In a magnetically latched vacuum breaker, this rod links the armature to the moving contact. Along its vertical axis, z in mm, breaker closed: an insulator with an M10 thread, 21 deep, has its foot at z 110, above a shim that is 1 mm thick as drawn and is picked from 0.1 to 2 for each pole. A fixed bush with a 12 bore guides the rod from z 84 to 96. The armature has a 12 bore from z 24 to 36 and must slide 3 down the rod, onto an M10 lock nut 11.4 high. A contact spring, 28 outside and 17 inside, stands on the armature at z 36 and pushes the rod upward at z 79 with 1820 N; with the breaker open, 1270 N remain between rod and nut. Another spring, 30 inside, surrounds it, and a fixed face lies at z 84. The rod crosses the magnet's core and mustn't carry its flux. 1200 a year.

The magnet rules out ordinary steel, so I use austenitic stainless 303, which hardly carries flux and cuts well. The rod is turned from 28 mm bar on a centre, which keeps both bearing lengths in line.

The shank is 11.92 in diameter, 0.08 less than its bores. The lower shoulder at z 21 stops the nut 3 mm below the armature, as drawn. The tolerances of all that lies between rod and contacts shift this slide, so it is set with the shim, which the upper shoulder at z 109 clamps: a thicker one lowers the rod and gives more slide. The M10 ends are 13 and 17 long, with reliefs so that nut and insulator seat on the shoulders.

A 3 mm collar at z 79 takes the spring. It is 28 across, 1 mm clear of the outer spring all round, and stays 2 mm below the fixed face. Taken as a cantilever from the shank it sees about 170 MPa; at 2 mm thick it would see 385 and yield. The open breaker's 1270 N give 26 MPa in the 7.9 mm relief.

CAD program (OpenSCAD, mm):

```openscad
// Armature rod. The armature slides on it by the wipe, between the contact spring and the nut.

$fn = 96;

THREAD_D = 10;
COARSE = 1.5;  // pitch of the M10 thread
WIPE = 3;
POLE_FACE = 47;
ARMATURE_H = 23;
ROD_COLLAR_Z = 79;
SHIM_T = 1;  // the shim on the rod's upper shoulder is picked, from 0.1 to 2, to set the wipe
ARMATURE_BORE = 12;
ROD_COLLAR_D = 28;
ROD_COLLAR_T = 3;
ROD_STUDS = [13, 17];  // lower, upper
PULL_ROD_Z = 110;
FILLET = 0.5;
CHAMFER = 1;

ARMATURE_Z = POLE_FACE - ARMATURE_H;
ROD_TOP = PULL_ROD_Z - SHIM_T;

r = ARMATURE_BORE / 2 - 0.04;
collar = ROD_COLLAR_D / 2;
nut = ARMATURE_Z - WIPE;
top = ROD_TOP;

// Corners of a turned profile, from the relief at a shoulder to the axis at the thread's tip.
function threaded_end(d, shoulder, tip) =
    let (
        dir = tip > shoulder ? 1 : -1,
        root = d / 2 - 0.7 * COARSE,
        relief = shoulder + 2 * COARSE * dir
    )
    [
        [root, shoulder], [root, relief], [d / 2, relief],
        [d / 2, tip - CHAMFER * dir], [d / 2 - CHAMFER, tip], [0, tip]
    ];

function reversed(points) = [for (i = [len(points) - 1 : -1 : 0]) points[i]];

// Points of a quarter arc about c, from angle a to angle b.
function arc(c, radius, a, b, steps = 24) =
    [for (i = [0 : steps]) let (t = a + (b - a) * i / steps) c + radius * [cos(t), sin(t)]];

// A profile in (radius, z) turned about the z axis.
rotate_extrude()
    polygon(concat(
        reversed(threaded_end(THREAD_D, nut, nut - ROD_STUDS[0])),
        [[r, nut]],
        arc([r + FILLET, ROD_COLLAR_Z - FILLET], FILLET, 180, 90),
        [[collar, ROD_COLLAR_Z], [collar, ROD_COLLAR_Z + ROD_COLLAR_T]],
        arc([r + FILLET, ROD_COLLAR_Z + ROD_COLLAR_T + FILLET], FILLET, 270, 180),
        [[r, top]],
        threaded_end(THREAD_D, top, top + ROD_STUDS[1])
    ));
```
